The front deck of a robotic lawn mower covers a sealed housing 182 mm high and shades the camera in the nose; positions are ahead of the rear axle, to the right of the middle, and up from the ground. It stands on tabs at 170 mm height with 4 mm holes at (225, ±112) and (125, ±112), lies between flanks 127 mm from the middle, meets the rear cover at 83 mm, and clears two cable plugs that rise to 197 mm at (117, 45) and (95, -32) and the camera's surround, 176 mm high and 61 mm to each side at its top, whose clear window ends at 289 mm. On top lies a trim plate with four 6.2 mm bosses that reach 9.5 mm below the surface at (218, ±34) and (101, ±46), a dial's 15 mm hub passes at (168, 0), and the angled plugs of a rain sensor and a keypad, 9 mm thick, must be threaded through at (96, 0) and (117, 13); it sees sun, rain and a hand's push, and 50,000 are made a year.

Sun and rain ask for ASA. The shape is a shallow shell with a 3 mm top, which injection moulding makes with all its bosses. Its side walls swell from 1.2 mm at the lower edge to 4.4 mm at 181 mm height, where a sink mark may show.

At that height the deck is 126 mm to each side, which leaves 1 mm of play to each flank. At 127 mm it would have none, and could bind as it is lowered in.

The top is gently domed, 203.5 mm at its highest, and falls toward the flanks so that rain runs off. That leaves about 3 mm over the plugs.

In front the cover reaches 21 mm beyond the camera's window as a visor. Its lower edge arches up to 176 mm over the surround. The rear rim is cut out up to 188 mm, to pass over the housing.

Four bosses with 2.8 mm pilots come down to the tabs, and the screws enter from below, so the deck has no heads and no holes for them. Four cups take the trim plate's bosses and are also screwed from below.

The hub has a 20 mm hole. The two ways for plugs are 12 x 14 mm, long enough to tilt an angled plug through.

The part in CadQuery (millimetres):

```python
"""Top cover.

x runs from the rear axle toward the tail, so places ahead of the axle are negative; y runs to the right, and z up from the ground.
"""

import math
import cadquery as cq

SIDES = (-1, 1)
WALL = 3  # housings
TRIM = 2.5  # small mouldings
DRAFT = 1  # degrees
BORE_DRAFT = 0.6  # in bores and on ribs
CORNER_R = WALL / 2
ROOT_R = 0.8
FAR = 450  # reach of a cut that runs right through
ST29 = (6.2, 2.3, 3.3)
ST35 = (7.4, 2.8, 4)
LID_TOP = 182
TOWER_Y = 112
FRONT_TOWERS = ((-225, 167), (-125, 167))
NECK_Z = 170
FLANK_X = -82
TOP_CROWN = (-68, 203.5, 2170, [(62, 0), (140, 12)])
TOP_COVER = [(-313, 0, 220), (-300, 88, 50), (-286, 126, 20), (-83, 126, 2)]  # its sides have 1 of play to the flanks
VISOR_LIP, VISOR_ARCH, VISOR_Z = 171, 176, 181
INLAY_SCREWS = [(-218, 34), (-101, 46)]
KEYS_X, KEYS_LEAD_Y, RAIN_X, DECK_HOLE = -117, 13, -96, 12
DECK_SLOT, DECK_SLOT_R = 14, 5  # the ways under keypad and sensor are long enough to tilt an angled plug through
DIAL_X = -168


def tan(degrees):
    return math.tan(math.radians(degrees))


def pairs(places):
    """Each (x, y) on both sides of the middle."""
    return [(x, side * y) for x, y in places for side in SIDES]


def whole(half):
    """A symmetric plan, counterclockwise, from the corners of one half."""
    return [(x, -y, r) for x, y, r in half if y] + half[::-1]


def outline(corners, z, inset):
    """A closed wire through corners (x, y, radius) at height z, set in by inset."""
    points, bends = [cq.Vector(x, y, z) for x, y, _ in corners], []
    for k, point in enumerate(points):
        u = (point - points[k - 1]).normalized()
        v = (points[(k + 1) % len(points)] - point).normalized()
        turn = u.getAngle(v)
        corner = point + cq.Vector(0, 0, 1).cross(u + v) * (inset / (1 + u.dot(v)))
        r = max(corners[k][2] - inset, 0.4)
        reach = r * math.tan(turn / 2)
        middle = corner + (v - u).normalized() * (r / math.cos(turn / 2) - r)
        bends.append((corner - u * reach, middle, corner + v * reach))
    edges = []
    for (start, middle, end), following in zip(bends, bends[1:] + bends[:1]):
        edges.append(cq.Edge.makeThreePointArc(start, middle, end))
        edges.append(cq.Edge.makeLine(end, following[0]))
    return cq.Wire.assembleEdges(edges)


def stack(*levels):
    """A ruled loft through levels (corners, z, inset)."""
    return cq.Workplane(obj=cq.Solid.makeLoft([outline(*level) for level in levels], True))


def peg(d, z0, z1, at, draft=DRAFT):
    """A round extrusion that has its diameter at z0 and narrows toward z1; a negative draft widens it."""
    h = z1 - z0
    cone = cq.Solid.makeCone(d / 2, d / 2 - h * tan(draft), h, cq.Vector(at[0], at[1], z0), cq.Vector(0, 0, 1))
    return cq.Workplane(obj=cone)


def crown(arc, down=0, deep=160):
    """All that lies under a cover's curved top, lowered by down."""
    x, top, radius, drops = arc
    edge = [(y, radius - down - drop) for y, drop in drops]
    edge += [(FAR, radius - down - drops[-1][1]), (FAR, radius - deep)]
    section = edge + [(-y, z) for y, z in reversed(edge)]
    span = min(60, math.degrees(360 / radius))
    return (
        cq.Workplane("YZ", origin=(x, 0, top - radius))
        .polyline(section)
        .close()
        .revolve(2 * span, (0, 0, 0), (1, 0, 0))
        .rotate((x, 0, top - radius), (x, 1, top - radius), -span)
    )


def height(arc, x, y=0):
    """The height of a crown over a point of the plan."""
    x0, top, radius, drops = arc
    drop = sum((b - a) * min(max((abs(y) - p) / (q - p), 0), 1) for (p, a), (q, b) in zip(drops, drops[1:]))
    return top - radius + math.sqrt((radius - drop) ** 2 - (x - x0) ** 2)


def screw_bosses(body, places, tip, root, size, floor=0.8):
    """Feature: cored bosses for thread-forming screws. root is a function of x and y."""
    for at in places:
        body = body.union(peg(size[0], tip, root(*at), at, -BORE_DRAFT))
        body = body.cut(peg(size[1], tip, root(*at) - floor, at, BORE_DRAFT))
    return body


def screw_cups(body, places, seat, cover, size, wall=TRIM):
    """Feature: cups that hang from a cover's solid body, and take another piece's bosses at the height seat."""
    for at in places:
        z = seat(*at)
        body = body.union(peg(size[0] + 1 + 2 * wall, z - wall, z + 70, at, -DRAFT).intersect(cover))
        body = body.cut(peg(size[0] + 1, z, z + 75, at, -DRAFT))
        body = body.cut(cq.Workplane("XY", origin=(*at, z - 2 * wall)).circle(size[2] / 2).extrude(2 * wall + 1))
    return body


def top_height(x, y=0):
    return height(TOP_CROWN, x, y)


def inlay_seat(x, y):
    return round(top_height(x) - 9.5, 1)


def top_body():
    plan, (rear, half, r) = whole(TOP_COVER), TOP_COVER[-1]
    upper = whole(TOP_COVER[:-1] + [(rear + 5, half, r)])  # the rear face stands upright against the rear cover
    return stack((plan, VISOR_LIP, 2.6), (plan, VISOR_Z, 0), (upper, 210, 6)).intersect(crown(TOP_CROWN))


def top_hollow():
    *front, (rear, half, r) = TOP_COVER
    walls = stack(
        (whole([*front, (rear, half, r + 3.5)]), VISOR_LIP - 5, WALL + 0.5),
        (whole([*front, (rear + 2, half, r + 6)]), 210, 2 * WALL),
    )
    crease_y = TOP_CROWN[3][0][0]  # the shallow creases along the crown stay sharp
    return (
        walls.intersect(crown(TOP_CROWN, WALL))
        .edges()
        .filter(lambda e: e.BoundingBox().zmin > VISOR_LIP and abs(abs(e.Center().y) - crease_y) > 1)
        .fillet(CORNER_R)
    )


def top_cuts():
    """The visor arches over the camera, and the rear rim passes over the chassis lid."""
    arch = [(-118, VISOR_LIP - 0.5), (-62, VISOR_ARCH), (62, VISOR_ARCH), (118, VISOR_LIP - 0.5), (118, 160), (-118, 160)]
    visor = cq.Workplane("YZ", origin=(-330, 0, 0)).polyline(arch).close().extrude(60)
    rim = cq.Workplane("XY", origin=(FLANK_X - 1, 0, 150)).rect(22, 204).extrude(LID_TOP + 6 - 150, taper=3)
    return visor, rim


def deck_holes(body):
    """Feature: ways for the dial's hub, and for the plugs of the keypad and the rain sensor."""
    body = body.cut(cq.Workplane("XY", origin=(DIAL_X, 0, 190)).circle(10).extrude(25))
    for x, y, length, width in ((RAIN_X, 0, DECK_HOLE, DECK_SLOT), (KEYS_X, KEYS_LEAD_Y, DECK_SLOT, DECK_HOLE)):
        slot = cq.Workplane("XY", origin=(x, y, 190)).rect(length, width).extrude(25).edges("|Z").fillet(DECK_SLOT_R)
        body = body.cut(slot)
    return body


def is_root(edge):
    """Whether an edge runs round a boss or cup where it meets the underside of the top."""
    if not edge.IsClosed() or edge.Length() <= math.pi * ST35[0]:
        return False
    middle = edge.Center()
    return abs(middle.z - (top_height(middle.x, middle.y) - WALL)) < 1


cover = top_body().cut(top_hollow())
for tool in top_cuts():
    cover = cover.cut(tool)
towers = pairs([(x, TOWER_Y) for x, _ in FRONT_TOWERS])
cover = screw_bosses(cover, towers, NECK_Z, lambda x, y: top_height(x, y) - WALL + 1, ST35, 1)
cover = screw_cups(cover, pairs(INLAY_SCREWS), inlay_seat, crown(TOP_CROWN, 1), ST29)
cover = cover.edges().filter(is_root).fillet(ROOT_R)  # roots of bosses and cups
cover = deck_holes(cover)

result = cover
```
